A lithium pack lies flat on the base plate of a small robot, and one of these parts holds it at each end. The robot may be carried on its side or upside down, and the pack must stay put.
- Pack: 56 mm wide, 70 long, 38 high, 0.29 kg. Its long edges are rounded to 9 mm, and the edges of its ends to 2.5 mm.
- It rests on a foam pad 4 mm thick when squeezed, so its top is 42 mm above the base. The part must keep the pad squeezed.
- Base fixings: two M4 points for each part, 30 mm apart, 10.5 mm outward from the pack's end.
- At one end the fixings are undone by hand, and the pack then slides back and comes out sideways.
- The pack's plug leaves one long side within 17 mm of its middle and must stay free.
- No sharp edge may touch the pack's sleeve.
- 800 a year.

The pack has to be held down, endwise and sideways at each end, and folded sheet does all three in one piece of 2 mm 5052.

The upright stands against the pack's end. At the top it folds over the pack by 20 mm, with its underside 42 mm up, so tightening the foot squeezes the foam. At the bottom it folds outward into a 17 mm foot with two 4.5 mm holes, clear of the pack and open from above for a nut or a thumb screw.

Two ears fold along the pack's sides with 0.5 mm of play. They are 20 mm high because that is the flat left between the 9 mm rounded edges, and they reach 14 mm along, which leaves the middle free for the plug. The 2 mm inside bends turn smooth faces to the sleeve, but cut edges meet it too. The flange's end edge presses on the sleeve, the upright's side edges lie against it just above and below the ears, and the ears' edges can touch it; left square they would miss the brief, and paint does not blunt them. So the edges of the flange, the upright and the ears on the pack's side are rounded to at least 0.5 mm before painting. They all lie on one side of the flat blank, where an edge-rounding machine reaches them before folding.

Upside down, the pack pulls with only 3 N, so stiffness in the hand matters more than stress.

CAD program (CadQuery, mm):

```python
"""Battery plate. Holds one end of the pack, which lies on its -y side: a foot, a flange over the pack and an ear at each side."""

import cadquery as cq

SHEET = 2
BEND = 2  # inside radius of every bend
OUTER = BEND + SHEET  # outside radius of every bend
CLEAR_M4 = 4.5
FOOT, FOOT_HOLE = 17, 10.5  # a bracket's foot and its screws, from the bracket's face
PACK = (56, 70, 38)
PACK_R = 9
PACK_PLAY = 0.5
PAD = 4
PACK_PLATE_EAR, PACK_PLATE_TOP, PACK_SCREWS = 14, 20, 30
PACK_TOP = PAD + PACK[2]
EDGE_R = 0.5  # least radius of the cut edges on the pack's side, rounded before painting
SIDES = (-1, 1)  # toward -x, toward +x

ear = PACK[0] / 2 + PACK_PLAY  # inner face of an ear
strip = ear - OUTER  # half the width of the foot and the flange

# Flange, back and foot
plate = (
    cq.Workplane("YZ")
    .moveTo(-PACK_PLATE_TOP, PACK_TOP)
    .lineTo(-BEND, PACK_TOP)
    .tangentArcPoint((BEND, -BEND))
    .lineTo(0, OUTER)
    .tangentArcPoint((OUTER, -OUTER))
    .lineTo(FOOT, 0)
    .lineTo(FOOT, SHEET)
    .lineTo(SHEET + BEND, SHEET)
    .tangentArcPoint((-BEND, BEND))
    .lineTo(SHEET, PACK_TOP + SHEET - OUTER)
    .tangentArcPoint((-OUTER, OUTER))
    .lineTo(-PACK_PLATE_TOP, PACK_TOP + SHEET)
    .close()
    .extrude(strip, both=True)
)

ears = (
    cq.Workplane("XY", origin=(0, 0, PAD + PACK_R))
    .moveTo(-ear - SHEET, -PACK_PLATE_EAR)
    .lineTo(-ear - SHEET, -BEND)
    .tangentArcPoint((OUTER, OUTER))
    .lineTo(ear - BEND, SHEET)
    .tangentArcPoint((OUTER, -OUTER))
    .lineTo(ear + SHEET, -PACK_PLATE_EAR)
    .lineTo(ear, -PACK_PLATE_EAR)
    .lineTo(ear, -BEND)
    .tangentArcPoint((-BEND, BEND))
    .lineTo(-ear + BEND, 0)
    .tangentArcPoint((-BEND, -BEND))
    .lineTo(-ear, -PACK_PLATE_EAR)
    .close()
    .extrude(PACK[2] - 2 * PACK_R)
)

holes = (
    cq.Workplane("XY")
    .pushPoints([(side * PACK_SCREWS / 2, FOOT_HOLE) for side in SIDES])
    .circle(CLEAR_M4 / 2)
    .extrude(SHEET)
)
plate = plate.union(ears).cut(holes)

# A point on each cut edge on the pack's side; the rounding follows the edge round the bends
marks = [
    (strip, -PACK_PLATE_TOP / 2, PACK_TOP),
    (strip, 0, PAD + PACK_R / 2),
    (ear, -PACK_PLATE_EAR, PACK_TOP / 2),
    (ear, -PACK_PLATE_EAR / 2, PAD + PACK_R),
    (ear, -PACK_PLATE_EAR / 2, PACK_TOP - PACK_R),
]
marks = [(0, -PACK_PLATE_TOP, PACK_TOP)] + [(side * x, y, z) for x, y, z in marks for side in SIDES]
edges = [plate.edges(cq.selectors.NearestToPointSelector(mark)).val() for mark in marks]

result = plate.newObject(edges).fillet(EDGE_R)
```
